Please design the block that hangs a fork's shaft under a bag gripper's rail. The rail is an aluminium profile 30 mm wide with a slot for 8 mm nuts along its underside. The shaft runs across it, with its axis 41.1 mm below that underside.

The shaft turns in a sealed ball bearing, 30 × 55 × 13. Its shoulder meets the bearing flush with the rail's inner side, and a 30 mm shaft carries on outwards through the block. The bearing must not move outwards.

The fork swings through 50° and its parts pass 90 mm from the axis underneath. Along the rail, 200 mm is free. The cylinder loads the shaft with 935 N along the rail, and the bag adds 540 N downwards. Dust and occasional hosing. Each gripper takes four, which makes 1,600 a year.

The block is as thick as the rail is wide, 30 mm, so it can be milled from 6061-T6 plate. The bearing seat is 13.2 mm deep and opens to the inner side. Behind it a 49 mm throat leaves a 3 mm shoulder that stops the bearing from moving outwards and lets the shaft through.

The 935 N acts 41 mm below the rail and tries to tip the block with 38 N m. Two feet spread the screws 140 mm apart, so tipping adds only about 270 N to one of them. The feet are 22 mm thick, which leaves 8 mm of an M8 × 30 screw for the slot nut.

Below the feet the outline draws in round the bearing, with 8.5 mm of metal under the seat. Its lowest point is 36 mm below the axis, well inside the fork's path.

The part in CadQuery (millimetres):

```python
"""Bearing block. The origin is on the shaft's axis, at the rail's outer side; y points up to the rail's underside and z to its inner side."""

import math
import cadquery as cq

SIDES = (-1, 1)  # left, right
CLEAR = {3: 3.2, 4: 4.5, 5: 5.5, 6: 6.6, 8: 9, 10: 11, 12: 13.5, 16: 17.5, 24: 26}
LEAD_IN = 0.8
TIGHT = 0.03  # a bore that takes a bearing's outer ring is N7


def polar(r, angle, *z):
    return (r * math.cos(math.radians(angle)), r * math.sin(math.radians(angle)), *z)


FORK_OPEN = 50
ADAPTER, SPACER = (226, 250, 12), (30, 122, 50)
RAIL_W = 30
RAIL_H = 60
RAIL_TOP = -ADAPTER[2] - SPACER[2]
CLAMPED = 22
LEVER_L = 95
LEVER_TIP = polar(LEVER_L, 90 - FORK_OPEN / 2)
TRUNNION_Z = RAIL_TOP - RAIL_H / 4
FORK_Z = TRUNNION_Z - LEVER_TIP[1]
HANGER_DROP, HANGER_L, HANGER_PITCH = RAIL_TOP - RAIL_H - FORK_Z, 190, 140
FORK_OD, FORK_W = 55, 13  # 6006

half, foot = HANGER_L / 2, HANGER_DROP - CLAMPED

part = (
    cq.Workplane("XY")
    .polyline([(half, HANGER_DROP), (-half, HANGER_DROP), (-half, foot), (-44, foot), (-30, -36), (30, -36), (44, foot), (half, foot)])
    .close()
    .extrude(RAIL_W)
)
part = part.edges("|Z").edges(">>Y[-2]").edges("not(<X or >X)").fillet(12)
part = part.edges("|Z").edges("<X or >X").edges("<Y").fillet(4)
part = part.edges("|Z").edges("<Y").fillet(26)

# throat
part = part.faces(">Z").workplane(origin=(0, 0, RAIL_W)).hole(FORK_OD - 6)

# bearing seat
part = part.faces(">Z").workplane(origin=(0, 0, RAIL_W)).circle((FORK_OD - TIGHT) / 2).cutBlind(-(FORK_W + 0.2))
part = part.faces(">Z").edges(cq.selectors.RadiusNthSelector(-1)).chamfer(LEAD_IN)

# foot holes
part = (
    part.faces(">Y")
    .workplane(origin=(0, HANGER_DROP, RAIL_W / 2))
    .pushPoints([(s * HANGER_PITCH / 2, 0) for s in SIDES])
    .hole(CLEAR[8], CLAMPED + 1)
)

result = part
```
